The whole tool of a reel manipulator hangs and turns on this piece. Datum: the top of the tool's brake disc, z up, in mm.

Below the datum lie the disc, 4.8 thick, and the tool's flange, 9.5 thick. Both have a 34.4 bore and six 9 holes on a 76 circle, the first at 30 degrees, and must come off downward.

The fixed hub begins at z = 23.2. In it are a shaft seal for a 52 journal, z = 23 to 31, and two taper bearings of 40 bore, their inner rings at z = 35.2 to 54.2 and 122.2 to 141.2. A retaining plate with six 5.5 holes on a 29 circle clamps the upper ring, over a 0.9 shim.

A 13 bundle of air lines passes down the middle. Loads: 600 Nm of bending, 2 kN hanging. Forty a year.

Flange, journal and bearing seats must run true to each other, so I turn them from one bar, in quenched and tempered 42CrMo4.

The weak place is the shoulder under the lower bearing, where 52 mm drops to 40. With an 18 mm bore the section modulus is 6,030 mm³, and 600 Nm gives 100 MPa; a 1 mm fillet eases the corner. The bore leaves 2.5 mm all round the air lines.

The seats are 39.98 mm, so the inner rings slide on and can be set. The spindle ends at z = 140.3, 0.9 mm below the upper ring's face, which is the shim's room. Six M5 threads on the 29 mm circle leave 3 mm of wall on each side.

The flange is 94 mm across and 14 mm thick, with six M8 threads right through, and ends 9 mm below the hub. A 34 mm spigot, 12 mm long, centres both disc and tool.

The part in build123d (millimetres):

```python
"""Swivel spindle."""

import math
from functools import cache
from build123d import *

SHIM = 0.91
PLATE_5 = 4.76
PLATE_6 = 6.35
PITCH = {4: 0.7, 5: 0.8, 6: 1, 8: 1.25, 10: 1.5, 12: 1.75, 14: 2, 16: 2, 20: 2.5, 24: 3}
POINT = 0.3  # height of a drill's point, in diameters
RUN_OUT = 2.5  # pitches drilled under a blind thread
SWIVEL_BEARING = (40, 68, 19, 14.5)
CONE_PLAY = 0.02
SWIVEL_SEAL = (52, 68, 8)
SWIVEL_END = (50, PLATE_6, 29, 5)
END_SCREWS = 6
SWIVEL_SHOULDER_R = 1
SWIVEL_SEATS = (2549, 2617)
SWIVEL_DISC_Z = 2490
TOOL_FLANGE, TOOL_CIRCLE, TOOL_SPIGOT, SWIVEL_BORE = (94, 14), 76, (34, 12), 18
UP = (0, 0, 1)
AHEAD = (1, 0, 0)
BACK = (-1, 0, 0)
HIGH = (Align.CENTER, Align.CENTER, Align.MAX)


def at(x, y, z, way=UP, across=None):
    """A place whose z axis points that way."""
    return Plane((x, y, z), x_dir=across or (UP if way in (AHEAD, BACK) else AHEAD), z_dir=way).location


def polar(radius, angle):
    return radius * math.cos(math.radians(angle)), radius * math.sin(math.radians(angle))


def circle_of(diameter, count, first=0):
    return [polar(diameter / 2, first + 360 * k / count) for k in range(count)]


TOOL_SPOTS = circle_of(TOOL_CIRCLE, 6, 30)


def half_section(outside, inside=(), edge=1.0, start=0, fillets=()):
    """What a turned piece is revolved from: steps (diameter, up to z), or cones (diameter, up to z, diameter there), with lead-in chamfers,
    and fillets (diameter, z, radius)."""

    def side(steps):
        z, points = start, []
        for d, to, *cone in steps:
            points += [Vector(d / 2, z), Vector((cone[0] if cone else d) / 2, to)]
            z = to
        return points

    ring = side(outside) + side(inside or [(0, outside[-1][1])])[::-1]
    ring = [p for p, q in zip(ring, ring[1:] + ring[:1]) if (p - q).length > 1e-6]
    points = []
    for a, p, b in zip(ring[-1:] + ring, ring, ring[1:] + ring[:1]):
        come, go = p - a, b - p
        if p.X > 0 and come.normalized().cross(go.normalized()).Z > 0.99 and min(come.length, go.length) > 2.2 * edge:
            points += [p - come.normalized() * edge, p + go.normalized() * edge]
        else:
            points.append(p)
    with BuildSketch(Plane.XZ) as sketch:
        Polygon(*points, align=None)
        for d, z, radius in fillets:
            fillet(sketch.vertices().sort_by_distance((d / 2, z, 0))[0], radius)
    return sketch.sketch


def bore(places, d, depth):
    """Flat-ended holes into the part that is being built, against each place's z axis."""
    with Locations(*places):
        Cylinder(d / 2, depth, align=HIGH, mode=Mode.SUBTRACT)


def tapped(places, d, depth):
    """Blind threads, with the core hole and the drill's point under them."""
    core, drilled = round(d - PITCH[d] + 0.01, 1), depth + RUN_OUT * PITCH[d]
    bore(places, d, depth)
    bore(places, core, drilled)
    with Locations(*[place * Pos(0, 0, -drilled) for place in places]):
        Cone(0, core / 2, POINT * core, align=HIGH, mode=Mode.SUBTRACT)


def end_threads(place, end):
    """The threads for an end plate's screws, in the spindle that is being built."""
    _, _, circle, screw = end
    tapped([place * Pos(x, y) for x, y in circle_of(circle, END_SCREWS)], screw, 2 * screw + 1)


@cache
def make_swivel_spindle():
    d, _, wide, _ = SWIVEL_BEARING
    shoulder, top = (z - SWIVEL_DISC_Z - PLATE_5 for z in (SWIVEL_SEATS[0] - wide, SWIVEL_SEATS[1] + wide - SHIM))
    outside = [(TOOL_SPIGOT[0], 0), TOOL_FLANGE, (SWIVEL_SEAL[0], shoulder), (d - CONE_PLAY, top)]
    with BuildPart() as part:
        revolve(half_section(outside, [(SWIVEL_BORE, top)], 0.8, -TOOL_SPIGOT[1], [(d, shoulder, SWIVEL_SHOULDER_R)]), Axis.Z)
        bore([at(x, y, TOOL_FLANGE[1]) for x, y in TOOL_SPOTS], 8, TOOL_FLANGE[1])
        end_threads(at(0, 0, top), SWIVEL_END)
    return part.part


result = make_swivel_spindle()
```
